Piston for the air cylinder that opens our exhaust shut-off valve. Air at 5.5 bar on its top drives it down by 6 mm; a spring returns it.

Measure from the cylinder's top face, z up. The bore is 30 mm and narrows to 22 mm at z = -14, where the piston must stop. The round valve stem is 8 mm across, of stainless steel. With the valve shut, its shoulder stands at z = -1, and a 7 mm long M5 thread continues below it.

The spring has 2.5 mm wire and is 21 mm outside. Its upper end must stand at z = -6 when the valve is shut. It pushes with 132 N then and 204 N when open.

A reed switch outside the aluminium cylinder reports the position. It responds to a ring magnet 14 x 20 x 2 that the piston carries on top. Dry air, no lubricator. 150 pieces a year.

Air has to beat the spring over the whole stroke. On the 30 mm bore less the 8 mm stem it gives 0.55 x (707 - 50) = 361 N, against 204 N of spring at the end.

I turn the piston from C360 brass. It is not magnetic, so it leaves the magnet's field to the reed switch, and its thread does not gall on a stainless stem.

It is 7 mm thick: from the stem's shoulder at z = -1 that puts its underside at z = -8, exactly 6 mm above the stop. The rim is 29.9 mm across, with a groove for a 2 mm O-ring that is squeezed by about 17%.

A ring seat 2 mm deep in the underside centres the spring and brings its end to z = -6. A second one on top sinks the magnet flush. Between them 3 mm of brass remain.

Piston and stem are both round, so two 2 mm holes in the underside take a pin spanner to tighten the M5 thread.

The part in CadQuery (millimetres):

```python
"""Valve piston. Origin on its underside, z up; with the valve shut, that is z = -8 from the cylinder's top face."""

import cadquery as cq

STEM_GROOVE = (2.6, 1.65)
SPRING_SEAT = (7.8, 10.8, 2)
PISTON_D = 30
PISTON_T = 7
SPANNER_HOLES = (2, 3, 5.3)
MAGNET = (14, 20, 2)


def ring(r0, r1, z0, z1):
    return cq.Workplane("XY", origin=(0, 0, z0)).circle(r1).circle(r0).extrude(z1 - z0)


r, (inner, outer, deep), (pin, pin_l, pin_r) = PISTON_D / 2 - 0.05, SPRING_SEAT, SPANNER_HOLES

piston = (
    cq.Workplane("XZ")
    .polyline([(2.5, 0), (r - 0.3, 0), (r, 0.8), (r, PISTON_T), (2.5, PISTON_T)])  # M5
    .close()
    .revolve(360, (0, 0), (0, 1))
)

groove_w, groove_deep = STEM_GROOVE
piston = piston.cut(
    ring(
        PISTON_D / 2 - groove_deep,
        PISTON_D / 2,
        PISTON_T / 2 - groove_w / 2,
        PISTON_T / 2 + groove_w / 2,
    )
)
piston = piston.cut(ring(inner, outer, 0, deep))

# for a pin spanner
pins = cq.Workplane("XY").pushPoints([(pin_r, 0), (-pin_r, 0)]).circle(pin / 2).extrude(pin_l)
piston = piston.cut(pins)

piston = piston.cut(
    ring(MAGNET[0] / 2 - 0.1, MAGNET[1] / 2 + 0.1, PISTON_T - MAGNET[2], PISTON_T)
)

result = piston
```
